- Holds a cable clamp inside a robot's base, so that the twisting harness beyond it doesn't pull on the connectors.
- Must go in and out from behind, with the clamp and 13 cables on it and the robot bolted down.
- Datum: x = 0 on the back of the rear wall, forward into the base; y from the middle; z from the floor.
- The wall has an opening 206 mm wide from z = 38 to 118. Above it are two 9 mm holes at y = ±45, z = 132, which lead to M8 threads.
- The clamp is 30 mm long, 194 mm wide and 50 mm high, centred at x = 64, its top at z = 100. Two M8 screws, 65 mm long, pass up through it at y = ±85.
- Dry surroundings.
- One per robot, 3,000 a year.

Everything must pass an opening 206 × 80 mm, so the clamp hangs under a flat shelf and the shelf is fastened outside the opening.

One piece of 4 mm DC01, laser-cut and bent once, does this. The shelf lies on the clamp at z = 100 to 104. It is 194 mm wide over the clamp, which leaves 6 mm to each side of the opening. M8 nuts sit on top, and the screws end at z = 115, still under the upper edge. Toward the wall it narrows to 120 mm.

There it turns up into a flange, 120 mm wide, that rests on the back of the wall. Two 9 mm holes at z = 132 take the M8 screws, which a fitter reaches from behind. The fold lies in the opening, so the pull of the cables goes through the flange into the casting's threads.

Zinc plating protects it, cut edges included.

The model, in CadQuery:

```python
"""Clamp tray. Here x runs backward from the middle of the base, and the back of the rear wall lies at x = 344; z = 0 is the shelf's underside, 100 above the floor."""

import cadquery as cq

CLEAR = {4: 4.5, 5: 5.5, 6: 6.6, 8: 9, 10: 11, 12: 13.5, 16: 17.5, 20: 24}

BASE_X = 345
BASE_CLAMP_AT, TRAY_BOLTS = (280, 0, 100), [(-45, 132), (45, 132)]  # it hangs under a tray that is screwed to the back wall
BASE_CLAMP_WIDTH = 194
BASE_CLAMP_BOLTS = [(BASE_CLAMP_AT[0], y) for y in (-85, 85)]
BOX_T = 3
BOX_FRONT = BASE_X - 4
TRAY_T, TRAY_FLANGE = 4, (120, 38)


def clamp_tray():
    """The cables are clamped to it behind the robot; then it slides in through the window, and its flange is screwed to the back of the rear wall."""
    (wide, high), (front, _, level) = TRAY_FLANGE, BASE_CLAMP_AT
    bend, half = BOX_FRONT + BOX_T - TRAY_T, BASE_CLAMP_WIDTH / 2
    side = [(bend, wide / 2), (bend - 10, wide / 2), (front + 18, half), (front - 18, half)]
    panel = (
        cq.Workplane("XY")
        .polyline(side + [(x, -y) for x, y in side[::-1]])
        .close()
        .extrude(TRAY_T)
    )
    panel = panel.edges("|Z").filter(lambda e: abs(e.Center().x - (front + 18)) < 0.1).fillet(10)
    panel = panel.edges("|Z").filter(lambda e: abs(e.Center().x - (front - 18)) < 0.1).fillet(6)

    # Bends have an inner radius of one thickness.
    back, top = bend + 2 * TRAY_T, 2 * TRAY_T + high
    flange = (
        cq.Workplane("XZ")
        .moveTo(bend - 10, 0)
        .lineTo(bend, 0)
        .tangentArcPoint((back, 2 * TRAY_T), relative=False)
        .lineTo(back, top)
        .lineTo(back - TRAY_T, top)
        .lineTo(back - TRAY_T, 2 * TRAY_T)
        .tangentArcPoint((bend, TRAY_T), relative=False)
        .lineTo(bend - 10, TRAY_T)
        .close()
        .extrude(wide / 2, both=True)
        .edges("|X and >Z")
        .fillet(6)
    )

    clamp_holes = cq.Workplane("XY").pushPoints(BASE_CLAMP_BOLTS).circle(CLEAR[8] / 2).extrude(TRAY_T)
    wall_holes = (
        cq.Workplane("YZ")
        .workplane(offset=back - TRAY_T)
        .pushPoints([(y, z - level) for y, z in TRAY_BOLTS])
        .circle(CLEAR[8] / 2)
        .extrude(TRAY_T)
    )
    return panel.union(flange).cut(clamp_holes).cut(wall_holes)


result = clamp_tray()
```
